Needed: 50,000 a year of the conductor between the line cable and the fixed contact of a DC breaker. Heights are from the mounting panel, x from the breaker's middle toward the line end, y across.

- Carries 200 A continuously, in either direction, losing no more than 1.5 W, and 25 kA briefly.
- An M8 cable lug, up to 25 mm wide, seats on it at height 28 mm, centred on x 73, y 4.5.
- The base has a hole for an M4 screw from behind at x 63, y −3.
- The fixed contact tip, 8 × 6 mm, sits on it at height 24 mm, x 36, y 0. The moving arm comes from the side of lower x.
- A steel arc runner, 2 mm thick and 18 mm wide, is brazed on beside the tip at height 24 mm, from x 40.3 to 49.5.
- The arc must be driven toward higher x, into a chute at x 32 to 53.
- Below the contact the base leaves a trough from x 23.8 to 54.4 mm and 18.6 mm wide at its floor, which lies at height 4 mm.

The arc is pushed away from the side that feeds it. A strap running straight from lug to tip would push it to lower x, the wrong way. This one drops to the trough's floor, passes under the tip, rises at x 26 and comes back, so the current reaches the tip from the arm's side. The push keeps its direction when the current reverses.

It is stamped from 4 mm copper, 18 mm wide: 200 / 72 = 2.8 A/mm², and about 3.7 beside the tapped M4 hole. Some 83 mm of path has 20 micro-ohm, which loses 0.8 W.

The four bends have an inside radius of 4 mm, one thickness, to spare the copper from cracking. The two legs of the loop lie 12 mm apart, and the free end stops 3 mm short of the riser, so the current can't take a short cut. The arc runner overhangs this end by 2.5 mm and still clears the riser's upper bend by 1.4 mm. Under the lug the strap widens to 23.3 mm. Silver plating keeps the joint's resistance low.

CAD program (OpenSCAD, mm):

```openscad
// Line strap.

$fn = 96;

WIDTH = 41.5;
FLOOR = 4;
LEDGE = 24;
RIM = 40;
BAY_START = 62;
TERMINAL_AT = [73, 4.5];
TERMINAL_TOP = 28;
TERMINAL_END = 81.5;
TERMINAL_SIDES = [-7.8, 15.5];
LUG_HOLE = 8.4;
STRAP_W = 18;
STRAP_T = 4;
STRAP_R = 4;
STRAP_SCREW_AT = [63, -3];
// the line strap turns back under its tip, so that its field drives the arc into the chute
DROP_X = 52;
LOOP_X = 25.8;
LOOP_END = 47;

function along(a, b) = (b - a) / norm(b - a);
function left(u) = [-u[1], u[0]];

// The rounded corner b between a and c, shifted to the left by shift.
function corner(a, b, c, radius, shift = 0) =
    let (
        u = along(a, b),
        v = along(b, c),
        start = atan2(u[1], u[0]),
        turn = atan2(cross(u, v), u * v),
        hand = sign(turn),
        centre = b - u * radius * tan(abs(turn) / 2) + hand * radius * left(u),
        steps = ceil($fn * abs(turn) / 360)
    )
    [for (i = [0 : steps])
        let (t = start + turn * i / steps)
        centre + (shift - hand * radius) * [-sin(t), cos(t)]];

// One side of a strip, at a distance shift to the left of its middle line.
function strip_side(path, radius, shift) =
    let (n = len(path) - 1)
    concat(
        [path[0] + shift * left(along(path[0], path[1]))],
        [for (i = [1 : n - 1]) each corner(path[i - 1], path[i], path[i + 1], radius, shift)],
        [path[n] + shift * left(along(path[n - 1], path[n]))]
    );

// A face through corners [x, y, radius of this corner].
module outline(corners) {
    n = len(corners);
    xy = [for (c = corners) [c[0], c[1]]];
    polygon([for (i = [0 : n - 1])
        each corners[i][2] == 0
            ? [xy[i]]
            : corner(xy[(i + n - 1) % n], xy[i], xy[(i + 1) % n], corners[i][2])]);
}

// The side view of a strip bent along a middle line.
module strip(path, thickness, radius) {
    middle = radius + thickness / 2;
    right_side = strip_side(path, middle, -thickness / 2);
    polygon(concat(
        strip_side(path, middle, thickness / 2),
        [for (i = [len(right_side) - 1 : -1 : 0]) right_side[i]]
    ));
}

// A strap from `start` to the end of its terminal's pad.
module terminal_plan(start) {
    near = TERMINAL_SIDES[0];
    far = TERMINAL_SIDES[1];
    side = STRAP_W / 2;
    difference() {
        outline([
            [start, -side, 0], [BAY_START - 1, -side, 2], [BAY_START + 1.5, near, 2],
            [TERMINAL_END, near, 2], [TERMINAL_END, far, 2],
            [BAY_START + 6, far, 4], [BAY_START + 0.5, side, 2], [start, side, 0]
        ]);
        translate(TERMINAL_AT) circle(d = LUG_HOLE);
        translate(STRAP_SCREW_AT) circle(d = 4);  // M4
    }
}

function line_strap_path() =
    let (
        low = FLOOR + STRAP_T / 2,
        back = LEDGE - STRAP_T / 2,
        high = TERMINAL_TOP - STRAP_T / 2
    )
    [[LOOP_END, back], [LOOP_X, back], [LOOP_X, low], [DROP_X, low], [DROP_X, high], [TERMINAL_END + 1, high]];

module strap() {
    intersection() {
        rotate([90, 0, 0])
            linear_extrude(height = 2 * WIDTH, center = true)
                strip(line_strap_path(), STRAP_T, STRAP_R);
        linear_extrude(height = 2 * RIM, center = true)
            terminal_plan(0);
    }
}

strap();
```
